- Drives and locks a curved sliding door of a robot. It is screwed onto the door's head and moves with it; 4,000 a year, one design for left and right doors.
- Datum: the door's axis, z = 0 on the head, angles from the door's middle.
- Two M4 pins at radius 199, ±22°, with 12 mm washers under 19 mm roller flanges.
- Pinion: module 1.5, 18 teeth, 7 mm high, centred at radius 171. It works from -25° to 25° along the door.
- A track hangs above from z = 7.1, between radii 189.3 and 208.7. Its groove, 14.4 mm wide at radius 199, is open up to z = 14.6.
- A 10 mm lock bolt drops into the groove at radius 199, 7.6° from the middle, down to z = 4. It is full width down to z = 12.1 and tapers from there to 7.2 mm at its tip. The shut door must be caught there.
- A 6 mm magnet for position switches stands at radius 199, 0°.
- Tooth force 67 N. Humid summers, no grease.

The rack is a 56° arc of internal gear: pitch radius 184.5 mm, or 246 teeth in a full circle. It carries 37 tooth spaces, enough for the 50° of travel. At either end of it the pinion's next tooth would overlap a plain rim beyond the last space by 0.03 mm, and by about 0.1 mm with the backlash taken up. So the rim's inner face is set back by 1 mm from 27.3° outward at both ends, which leaves that tooth about 0.9 mm of room. At 67 N the tooth stress is about 67/(7 × 1.5 × 0.5) = 13 MPa, so a moulded plastic will do.

Moisture decides which one. The screws hold it fast over 149 mm, and nylon that swells between them would bow out of mesh. PBT with 30% glass takes up little water.

The toothed rim is 7 mm high and stays inside radius 189, clear of the rollers' flanges. Under the track the web is 3 mm thick and carries the pins.

In the middle a hollow keeper, 42 mm long and 11 wide, rises 10 mm from the web, and its upper part runs in the track's groove. The lock bolt drops behind its end wall, which is 4 mm thick, with 0.4 mm of play. The two meet only in the wall's top 0.9 mm, above the bolt's taper, so the keeper must not be made lower. The magnet stands inside it. The piece is symmetrical, so it suits both doors.

The part in FreeCAD (millimetres):

```python
"""Door rack."""

import math
import FreeCAD as App
import Part
from FreeCAD import Vector

SIDES = (-1, 1)
DOOR_R = 210
DOOR_HALF = 28
ROLLER_R = 199
ROLLER_SPREAD = 22
ROLLER_FLANGE = (19, 1.5)
PIN_WASHER = (12, 4.3, 1)
KEEPER, KEEPER_WALLS, KEEPER_H = (42, 11), (4, 2), 10  # a wall on each rack, round its magnet; the lock's bolt drops behind it
MODULE = 1.5
RACK_TEETH = 246
GEAR_FACE = 7
BACKLASH = 0.25
RACK_WEB = 3
RACK_RELIEF = (27.3, 1)  # from this angle outward the rim is set back so far, clear of the pinion's next tooth
RACK_R = ROLLER_R + PIN_WASHER[0] / 2 + 1
DOOR_MAGNET = (6, 10)


def polar(r, angle):
    return r * math.sin(math.radians(angle)), r * math.cos(math.radians(angle))


def tooth_flanks(teeth, radii, thick, turn=0):
    """Both involute flanks of one tooth on +y, thick at the pitch circle, as three points each from root to tip."""
    pitch = MODULE * teeth / 2
    base = pitch * math.cos(math.radians(20))
    involute = lambda r: math.tan(math.acos(min(base / r, 1))) - math.acos(min(base / r, 1))
    half = lambda r: math.degrees(thick / 2 / pitch + involute(pitch) - involute(r))
    return [[polar(r, turn + s * half(r)) for r in radii] for s in SIDES]


def polygon(*points):
    """A flat face with these corners."""
    corners = [Vector(*p) for p in points]
    return Part.Face(Part.makePolygon(corners + corners[:1]))


def swept(profile, half):
    """A section of radius and height, turned about the doors' axis by half to each side of +y."""
    section = polygon(*[(r, 0, h) for r, h in profile])
    section.rotate(Vector(0, 0, 0), Vector(0, 0, 1), 90 - half)
    return section.revolve(Vector(0, 0, 0), Vector(0, 0, 1), 2 * half)


def keeper_block(end, side, taper):
    """The keeper's outline, set in by end and side, rising from the web and narrowing by taper."""
    lean = KEEPER_H * math.tan(math.radians(taper))
    outer = ROLLER_R + KEEPER[1] / 2 - side
    inner = ROLLER_R - KEEPER[1] / 2 + side
    half = KEEPER[0] / 2 - end
    base, top = Vector(0, 0, RACK_WEB), RACK_WEB + KEEPER_H
    ring = Part.makeCone(outer, outer - lean, KEEPER_H, base).cut(Part.makeCone(inner, inner + lean, KEEPER_H, base))
    slab = polygon((-half, 0, RACK_WEB), (half, 0, RACK_WEB), (half - lean, 0, top), (lean - half, 0, top))
    return ring.common(slab.extrude(Vector(0, DOOR_R, 0)))


PINS = [polar(ROLLER_R, s * ROLLER_SPREAD) for s in SIDES]

pitch, step = MODULE * RACK_TEETH / 2, 360 / RACK_TEETH
radii, count = (pitch - 0.85 * MODULE, pitch, pitch + 1.25 * MODULE), int(DOOR_HALF / step - 0.5)
rim = ROLLER_R - ROLLER_FLANGE[0] / 2 - 0.8
rack = swept([(radii[0], 0), (RACK_R, 0), (RACK_R, RACK_WEB), (rim + 0.1, RACK_WEB), (rim, GEAR_FACE), (radii[0], GEAR_FACE)], DOOR_HALF)

gaps = []
for k in range(-count, count + 1):
    left, right = tooth_flanks(RACK_TEETH, (radii[0] - 0.5, *radii[1:]), (math.pi * MODULE + BACKLASH) / 2, k * step)
    gaps.append(polygon(left[0], right[0], right[2], left[2]))
start, deep = RACK_RELIEF
for a, b in ((-DOOR_HALF - 1, -start), (start, DOOR_HALF + 1)):  # the rim's ends
    gaps.append(polygon(*[polar(radii[0] + r, angle) for r, angle in ((-0.5, a), (-0.5, b), (deep, b), (deep, a))]))
cuts = [gap.extrude(Vector(0, 0, GEAR_FACE)) for gap in gaps]

for x, y in PINS:
    cuts.append(Part.makeCylinder(4.1 / 2, RACK_WEB + 2, Vector(x, y, -1)))
cuts.append(Part.makeCylinder(DOOR_MAGNET[0] / 2 + 0.05, 1, Vector(0, ROLLER_R, RACK_WEB - 1)))  # the magnet's seat
rack = rack.cut(cuts)

keeper = keeper_block(0, 0, 0.6).cut(keeper_block(*KEEPER_WALLS, -0.6))  # the keeper
rack = rack.fuse(keeper).removeSplitter()

result = rack
Part.show(result)
```
